A robot's switch panel has to sit sunk in its tail, so that no knob is struck when it backs up. Taking the shell's outer face as datum, the opening is 250 × 80 mm with 10 mm corners, in a plastic wall 2.8 mm thick. The panel is a 248 × 78 × 2 mm plate whose outer face must lie 16 mm deep, held by four M4 screws on 234 × 52 mm and often taken out for service. Its fittings reach 40 mm behind it, within 107 mm of the middle either way and 17 mm above and below. Thumbs press the buttons with some 50 N. The shell can't take screws here. Rain and −20 to +60 °C; build 150 a year.

What is needed is a sunken ledge with a flange to bond by. Nylon powder printing makes flange, walls and screw bosses in one piece without a tool, and PA12 is tough enough for the weather and the screws.

- The flange is 270 × 100 mm, so it laps the shell by 10 mm all round for the adhesive.
- Walls and ledge are 2.5 mm thick. The ledge lies 18 mm deep, which puts the 2 mm panel's face at 16.
- The ledge is 15 mm wide at the ends, where the screws are, and only 4 mm along the long sides. That leaves a 220 × 72 mm window for the fittings and for a hand.
- Four bosses, 11 mm across and 8 mm deep, have 5 mm holes for brass M4 inserts. Threads in the nylon itself would wear with repeated service.

The part in FreeCAD (millimetres):

```python
"""Tail frame."""

import FreeCAD as App
import Part
from FreeCAD import Vector

SHELL_WALL = 2.8
HATCH = (250, 80, 10)
HATCH_BOLTS = (234, 52)
PANEL_SINK = 16
PANEL_T = 2
FRAME_T = 2.5


def corners_of(length, width, x=0, y=0):
    return [(x + i * length / 2, y + j * width / 2) for i, j in ((-1, -1), (1, -1), (1, 1), (-1, 1))]


def rounded_box(length, width, r, bottom, top):
    """A box centred on the z axis, its upright edges rounded."""
    box = Part.makeBox(length, width, top - bottom, Vector(-length / 2, -width / 2, bottom))
    middle = (bottom + top) / 2
    return box.makeFillet(r, [e for e in box.Edges if abs(e.CenterOfMass.z - middle) < 1e-3])


HATCH_SCREWS, LEDGE_Z = corners_of(*HATCH_BOLTS), -PANEL_SINK - PANEL_T


def make_tail_frame():
    """Bonded behind the shell's service opening, it sinks the switches so far that none stands beyond the shell's outer face, which is z = 0"""
    length, width, r = HATCH
    flange = rounded_box(length + 2 * 10, width + 2 * 10, r + 10, -SHELL_WALL - FRAME_T, -SHELL_WALL)
    tray = rounded_box(length + 2 * FRAME_T, width + 2 * FRAME_T, r + FRAME_T, LEDGE_Z - FRAME_T, -SHELL_WALL)
    bosses = [Part.makeCylinder(5.5, 8, Vector(x, y, LEDGE_Z - 8)) for x, y in HATCH_SCREWS]
    frame = flange.multiFuse([tray] + bosses).removeSplitter()

    frame = frame.cut(rounded_box(length, width, r, LEDGE_Z, 0))
    frame = frame.cut(rounded_box(length - 30, width - 8, 6, LEDGE_Z - 10, 0))
    for x, y in HATCH_SCREWS:
        frame = frame.cut(Part.makeCylinder(5 / 2, 8, Vector(x, y, LEDGE_Z - 8)))
    return frame.removeSplitter()


result = make_tail_frame()
Part.show(result)
```
